A thin gripper needs a flat cylinder: the piston is a flat oval for a 54 x 26 mm bore, with lip seals and a guide tape that accept ±0.15 mm on the bore. Design its tube.

Take the tube's axis as datum. Four M5 tie screws run alongside at ±30 mm across the broad side and ±13 mm across the narrow one, and clamp the tube between two flat caps. Each cap enters the bore by 5 mm with an O-ring. The piston is 25 mm long, not counting a spear that enters one cap, travels 44.5 mm, and needs 0.5 mm left over at one end.

Pressure is 6 bar, a stroke takes about a second, and the air may carry little oil. The seals slide on this bore for the product's life. 500 a year.

Length first: 44.5 + 25 + 0.5 + 2 x 5 = 80 mm.

An oval bore can't be turned or honed like a round one, and milling it 80 mm deep would be slow and leave steps under the seals. Since the seals accept ±0.15 mm, I use a drawn extrusion of 6063-T6 as it comes, sawn and faced, and hard anodise it against wear.

Pressure bends the flat sides outward. Taken as a closed oval ring along the middle of a 3.5 mm wall, each millimetre of length sees about 93 Nmm, and the bending stress is 93 / (3.5²/6) = 46 MPa. The direct pull adds 0.6 x 13 / 3.5 = 2 MPa, which makes 48 MPa, low for this alloy. The outside is then 61 x 33 mm, which still passes the tie screws with 1.6 mm to spare.

Both ends of the bore open at 30 degrees over 1 mm, so the piston's lips and the caps' O-rings slide in without being cut. There are no ports or threads; those belong in the caps.

The model, in build123d:

```python
"""Cylinder tube."""

from math import radians, tan
from build123d import *

SEAL_LEAD_ANGLE = 30  # of the lead-ins that a seal passes
TUBE_LENGTH = 80
BORE_WIDTH, BORE_HEIGHT, TUBE_WALL, TUBE_LEAD = 54, 26, 3.5, 1  # equal to a 40 mm round bore


def oval(grow=0.0):
    """The cylinder's bore, grown all round."""
    with BuildSketch() as sketch:
        SlotOverall(BORE_WIDTH + 2 * grow, BORE_HEIGHT + 2 * grow)
    return sketch.sketch


with BuildPart() as tube:
    extrude(oval(TUBE_WALL), TUBE_LENGTH / 2, both=True)
    extrude(oval(), TUBE_LENGTH / 2, both=True, mode=Mode.SUBTRACT)
    for end in (Plane.XY.offset(-TUBE_LENGTH / 2), Plane.YX.rotated((0, 0, 90)).offset(-TUBE_LENGTH / 2)):
        extrude(end * oval(TUBE_LEAD * tan(radians(SEAL_LEAD_ANGLE))), TUBE_LEAD, taper=SEAL_LEAD_ANGLE, mode=Mode.SUBTRACT)  # lead-in for the seals

result = tube.part
```
